The bonnet closes a chemical valve and carries its drive; fumes outside, 5,000 a year. Heights are from the body's collar top; angles from the tube.

- Collar: 62 bore. Lugs 8 wide, 2.8 high, radius 33.1 to 34.6, at 45, 90, 135, 225, 270, 315 degrees.
- O-ring on the spigot: 60 x 1.8, in a 66.2 gland.
- Diaphragm's rubber rim: 61 across, 4 thick, free top at -6.5. Keep 20 to 25% squeeze after 0.3 of housing give.
- Clamp ring: lip underside at 3.5, top at 7.5, bore 58.4, opened to 60.6 at the underside by a 1 mm chamfer; total pull 4,000 N.
- Compressor: eight fins to radius 25, two 6 thick at 90 and 270 degrees, six 3.6 thick between; top at 9.2, rising 8. Resist 4 N m.
- Drive nut: 20 journal; 29 thrust ring pushing up at 21.5 with 2,100 N. Its retainer runs on your roof at 29.5.
- An M5 leak port, as low as possible.

PVDF stands the fumes, and the slots and hub call for injection moulding along the axis.

The 61.6 mm spigot reaches to -7.7, which is 1.2 mm into the rubber. Less 0.3 mm of give, 0.9 mm stays, or 22%. A 69.2 mm flange, 3.5 mm thick, lies under the ring's lip, with six notches for the lugs and a 1 mm radius where it meets the neck.

The neck's wall is 2.8 mm and sees about 4.4 MPa from the 2,100 N. Inside, pairs of 2.2 mm ribs guide the fins with 0.5 mm a side, and run in under the roof to carry the hub. The hub gives the nut a bearing 8 mm long.

The M5 port is at 12.5, where its counterbore just clears the ring and lies below the hub's bearing, so a leak shows there first. A pad behind it gives the thread its length.

The part in CadQuery (millimetres):

```python
"""Bonnet.

Z = 0 is the spigot's end, 7.7 below the collar's top. The port is drawn on +Y;
in the valve the bonnet stands turned 22.5 degrees anticlockwise, seen from above,
so add 22.5 to an angle here to get the angle from the tube.
"""

from math import radians, tan
import cadquery as cq

DRAFT, BORE_DRAFT = 1, 0.6
LEAN, BORE_LEAN = tan(radians(DRAFT)), tan(radians(BORE_DRAFT))
PLAY = 0.2  # a side, between mouldings
WALL = 4  # walls that carry pressure or the stem's thrust
RIB = 2.2
COLLAR_TOP = 59.5
LEDGE_Z, LEDGE_R = 48, 31
KEY_ANGLES = (45, 90, 135, 225, 270, 315)
KEY_W = 8
GLAND_R = 33.1
SKIN_T, BACKING_T, SQUEEZE = 1, 4, 0.9
RIM_GIVE = 0.3  # body and bonnet spring by this under the rim's clamp, so the spigot is that much longer
FINS = 8
FIN_T = 3.6
BAR_T = 6
SLOT_PLAY = 1
NECK_R, NECK_WALL = 29, 2.8
SPIGOT_R, FLANGE_R, FLANGE_T, SHOULDER_Z, ROOF_R, ROOF_Z, GUIDE_R, BEARING_Z = LEDGE_R - PLAY, 34.6, 3.5, 82, 21, 89, 17, 81
CLAMP_Z, FLANGE_TOP = LEDGE_Z + SKIN_T + BACKING_T - SQUEEZE - RIM_GIVE, COLLAR_TOP + FLANGE_T
VENT_D = 5
VENT_Z = 72
VENT_TURN = 180 / FINS
VENT_WALL = 5
VENT_FACE_D = 9
VENT_FACE_R = 28.4
FLANGE_ROOT = 1
NUT_R = 10
NUT_FLANGE_R = 14.5


def lathe(*points):
    """A solid of revolution from a straight-sided half section in the XZ plane."""
    return cq.Workplane("XZ").polyline(points).close().revolve(360, (0, 0, 0), (0, 1, 0))


def flared(length, width, height):
    """A block with sharp corners that widens upwards by the bore's draft."""
    spread = 2 * height * BORE_LEAN
    return (
        cq.Workplane("XY")
        .rect(length, width)
        .workplane(offset=height)
        .rect(length + spread, width + spread)
        .loft(ruled=True)
    )


def keys(play):
    """The lugs on the collar that keep the bonnet from turning or, with play, their notches in its flange."""
    places = [cq.Location((0, 0, 0), (0, 0, 1), angle) * cq.Location((FLANGE_R, 0, 0)) for angle in KEY_ANGLES]
    return (
        cq.Sketch()
        .push(places)
        .rect(2 * WALL, KEY_W + 2 * play)
        .reset()
        .circle(FLANGE_R + play, mode="i")
        .circle(GLAND_R - play, mode="s")
    )


port = VENT_D

seat, flange, bearing, shoulder, roof, vent = (z - CLAMP_Z for z in (COLLAR_TOP, FLANGE_TOP, BEARING_Z, SHOULDER_Z, ROOF_Z, VENT_Z))
neck_top, inner = NECK_R - (shoulder - flange) * LEAN, NECK_R - NECK_WALL

pocket = lathe((0, 0), (inner, 0), (inner - shoulder * BORE_LEAN, shoulder - 3), (ROOF_R - 1.5, roof - WALL),
               (NUT_FLANGE_R + 0.1, roof - WALL), (NUT_FLANGE_R, bearing), (0, bearing))
for k in range(FINS):  # ribs in pairs guide the compressor's fins, and run in under the roof to carry the hub
    slot = (FIN_T if k % (FINS // 2) else BAR_T) + SLOT_PLAY
    for start, bottom in ((GUIDE_R, 0), (NUT_FLANGE_R - 2, bearing)):
        rib = flared(NECK_R - start, RIB + 2 * bottom * BORE_LEAN, roof - bottom)
        for way in (1, -1):
            pocket = pocket.cut(
                rib.translate(((start + NECK_R) / 2, way * (slot + RIB) / 2, bottom))
                .rotate((0, 0, 0), (0, 0, 1), 90 - VENT_TURN + k * 360 / FINS)
            )
# pad behind the leak port
pocket = pocket.cut(flared(2 * VENT_D, 2 * VENT_WALL, roof - vent).translate((0, VENT_FACE_R, vent - VENT_D)))
pocket = pocket.union(lathe((0, 0), (inner - 0.5, 0), (GUIDE_R - 2, 4), (0, 4)))  # room for the raised diaphragm

bonnet = lathe((0, 0), (SPIGOT_R - seat * BORE_LEAN, 0), (SPIGOT_R, seat), (FLANGE_R, seat), (FLANGE_R - 0.05, flange),
               (NECK_R, flange), (neck_top, shoulder), (ROOF_R, roof), (0, roof))
bonnet = bonnet.edges("%CIRCLE").filter(lambda e: e.Center().z > shoulder - 0.1).fillet(4)
bonnet = (
    bonnet.edges("%CIRCLE")
    .filter(lambda e: abs(e.Center().z - flange) < 0.01 and abs(e.radius() - NECK_R) < 0.01)
    .fillet(FLANGE_ROOT)
)
bonnet = bonnet.faces("<Z").edges().chamfer(0.4)

notches = (
    cq.Workplane("XY", origin=(0, 0, seat))
    .placeSketch(keys(PLAY))
    .extrude(FLANGE_T)
    .rotate((0, 0, 0), (0, 0, 1), -VENT_TURN)
)
bonnet = bonnet.cut(notches).cut(pocket)
bonnet = bonnet.cut(lathe((0, bearing), (NUT_R + PLAY, bearing), (NUT_R + PLAY - (roof - bearing) * BORE_LEAN, roof), (0, roof)))

# Vent and leak port, as low as the ring allows and facing away from the hand; it takes an M5 drain fitting or sensor
bonnet = (
    bonnet.copyWorkplane(cq.Workplane("ZX", origin=(0, VENT_FACE_R + 1, vent)))
    .pushPoints([(0, 0)])
    .cboreHole(port, VENT_FACE_D, 1, VENT_WALL + 1.5)
)

result = bonnet
```
